Each of the 30 robots built in a year needs a permanent plate that gives its type, serial number, voltage, mass and year in five lines of 2.5 mm letters. It sits on the flat, painted aluminium front wall of the hull, in a free field 90 mm wide and 90 mm high; the wall must not be drilled, because it keeps water out. Rain, mud and a brush reach the plate, and it must have no edge that catches on a step or a sleeve.

Five lines of 2.5 mm with 1.5 mm between them take 18.5 mm. A height of 24 mm leaves a margin above and below, and 46 mm of width gives each line room for a label and a value. A blank plate would give none of the five, so they are engraved 0.2 mm deep before the plate is glued on. The program draws the plate without them, since each robot has its own serial number. Cut into the metal, they outlast the brush.

The plate is laser cut from 0.8 mm 5052-H32 sheet and left bare. Aluminium does not rust in the wet, and next to an aluminium wall it sets up no corrosion couple. At this thickness it stands hardly proud of the wall, and 1 mm corner radii take off the sharp points. The laser, though, leaves the front edge square all round, a step of 0.8 mm that can still catch a sleeve. So that edge is deburred and rounded to 0.5 mm before the plate is glued on, and only 0.3 mm of it stands upright.

It has no holes, since the wall may not be drilled. Adhesive holds it over its full 11 cm², and it weighs only about 2.3 g.

CAD program (build123d, mm):

```python
"""Data plate."""

from build123d import *

DRILL_POINT = 0.3  # height of a 118 degree point over the drill's diameter


def revolved(points):
    """The solid that an outline of (radius, z) sweeps about z."""
    return Solid.revolve(Face(Wire.make_polygon([(r, 0, z) for r, z in points])), 360, Axis.Z)


def drill(holes):
    """Cuts lists of holes from the part that is being built."""
    for h in holes:
        r = h.d / 2
        if h.recess:
            mouth = [(h.recess[0] / 2, 0), (h.recess[0] / 2, h.recess[1]), (r, h.recess[1])]
        else:
            mouth = [(h.sink / 2, 0), (r, h.sink / 2 - r)] if h.sink else [(r, 0)]
        if h.through or h.kind in ("bore", "recess"):
            floor = [(r, h.depth), (0, h.depth)]
        else:
            pilot = [(h.drill / 2, h.depth), (h.drill / 2, h.drill_depth)] if h.pitch else []
            floor = [(r, h.depth), *pilot, (0, h.drill_depth + DRILL_POINT * h.drill)]
        cutter = revolved([(0, -0.3), (mouth[0][0], -0.3), *mouth, *floor])
        add([frame(p, h.along) * cutter for p in h.points], mode=Mode.SUBTRACT)


def frame(origin, z_dir, x_dir=None):
    return Location(Plane(origin, x_dir=x_dir, z_dir=z_dir))


# Five lines are engraved 0.2 deep in the front, with each robot's own serial number
DATA_PLATE_SIZE = (46, 24)
LABEL_T = 0.8
LABEL_EDGE = 0.5  # radius of the front edge, so that it catches no sleeve
size = DATA_PLATE_SIZE
thickness = LABEL_T
radius = 1
holes = ()

with BuildPart() as piece:
    with BuildSketch():
        RectangleRounded(*size, radius)
    extrude(amount=thickness)
    drill(holes)
    fillet(piece.edges().group_by(Axis.Z)[-1], LABEL_EDGE)

result = piece.part
```
